Behind a robot's connector plate, the cables from three sockets gather into one bundle, which must be held before it rises into the arm and twists. This part carries the bundle's clamp and slides into the base together with the plate. Heights are from the base's foot, depths from the plate's inner face. The plate has M6 threads at height 64 mm, 45 mm either side of the middle. The middle socket fills ±17 mm across and heights 42 to 106; the outer ones begin 72 mm out. The clamp stands 186 mm deep, has a foot of 71 × 30 mm with M6 screws 52 mm apart across the bundle, and holds it 29 mm above its foot, level with the sockets at about 74 mm. The opening is 256 mm wide and starts at height 30. Allow for a 200 N pull at the clamp; 300 a year.

The clamp must stand far behind the plate, yet the sockets leave little of the plate to hold on to. I bend one strip of 6 mm S235 into an L, 116 mm wide and 205 mm deep.

Its upright is cut into two legs, each 30 mm wide, which stand between the middle socket and the outer ones. The 56 mm gap between them runs 30 mm into the shelf, so the middle socket's wires have room to turn. Each leg has one 6.6 mm hole.

The legs are weakest across their holes, where 47 mm of width remains in all. A 200 N pull, 183 mm from the legs' middle, gives 36,600 / 281 = 130 MPa there, a little over half of yield. The shelf's underside lies at 37 mm, 7 mm above the opening's edge, and its top puts the bundle at 72 mm.

At 6 mm the sheet also holds the clamp's M6 threads, so no nuts are needed underneath. It is laser cut, tumbled so that no burr can chafe the wires, bent, tapped and zinc plated.

The model, in FreeCAD:

```python
"""Harness shelf. z is the height from the base's foot; the plate's inner face stands at y = -348, and depths run from it toward +y."""

import math
import FreeCAD as App
import Part
from FreeCAD import Vector

CLEAR = {3: 3.4, 4: 4.5, 5: 5.5, 6: 6.6, 8: 9, 10: 11, 12: 13.5, 16: 17.5, 20: 22}  # ISO 273, medium

TRUNK_CLAMP_SPAN = 52
BOX_FACE = -348
SOCKET_PITCH = 90
SHELF_WIDTH, SHELF_LENGTH, SHELF_Z, SHELF_LEG, SHELF_T, SHELF_CLAMP_Y = 116, 205, 37, 36, 6, -162
SHELF_HOLES, SHELF_NOTCH = ((-SOCKET_PITCH / 2, 64), (SOCKET_PITCH / 2, 64)), (56, 30)  # its two legs stand between the sockets


def bent(inner):
    """The section of a sheet that is bent square between its leg and its plate; the radius is the inner one."""
    outer = inner + SHELF_T
    y, z = BOX_FACE + outer, SHELF_Z + outer  # the centre of the bend
    top, end = SHELF_Z + SHELF_LEG, BOX_FACE + SHELF_LENGTH
    c = math.cos(math.radians(45))

    def at(v, w):
        return Vector(-SHELF_WIDTH / 2, v, w)

    edges = [
        Part.LineSegment(at(BOX_FACE, top), at(BOX_FACE, z)),
        Part.Arc(at(BOX_FACE, z), at(y - outer * c, z - outer * c), at(y, SHELF_Z)),
        Part.LineSegment(at(y, SHELF_Z), at(end, SHELF_Z)),
        Part.LineSegment(at(end, SHELF_Z), at(end, SHELF_Z + SHELF_T)),
        Part.LineSegment(at(end, SHELF_Z + SHELF_T), at(y, SHELF_Z + SHELF_T)),
        Part.Arc(at(y, SHELF_Z + SHELF_T), at(y - inner * c, z - inner * c), at(BOX_FACE + SHELF_T, z)),
        Part.LineSegment(at(BOX_FACE + SHELF_T, z), at(BOX_FACE + SHELF_T, top)),
        Part.LineSegment(at(BOX_FACE + SHELF_T, top), at(BOX_FACE, top)),
    ]
    return Part.Face(Part.Wire([e.toShape() for e in edges]))


shelf = bent(SHELF_T).extrude(Vector(SHELF_WIDTH, 0, 0))

notch = Part.makeBox(SHELF_NOTCH[0], 2 * SHELF_NOTCH[1], SHELF_LEG + 2,
                     Vector(-SHELF_NOTCH[0] / 2, BOX_FACE - SHELF_NOTCH[1], SHELF_Z - 1))
notch = notch.makeFillet(6, [e for e in notch.Edges if e.BoundBox.ZLength > SHELF_LEG])

cutters = [notch]
for x, z in SHELF_HOLES:
    cutters.append(Part.makeCylinder(CLEAR[6] / 2, SHELF_T + 2, Vector(x, BOX_FACE - 1, z), Vector(0, 1, 0)))

# clamp screws, M6, tapped through the plate
for x in (-TRUNK_CLAMP_SPAN / 2, TRUNK_CLAMP_SPAN / 2):
    cutters.append(Part.makeCylinder(6 / 2, SHELF_T + 2, Vector(x, SHELF_CLAMP_Y, SHELF_Z - 1)))

result = shelf.cut(cutters).removeSplitter()
Part.show(result)
```
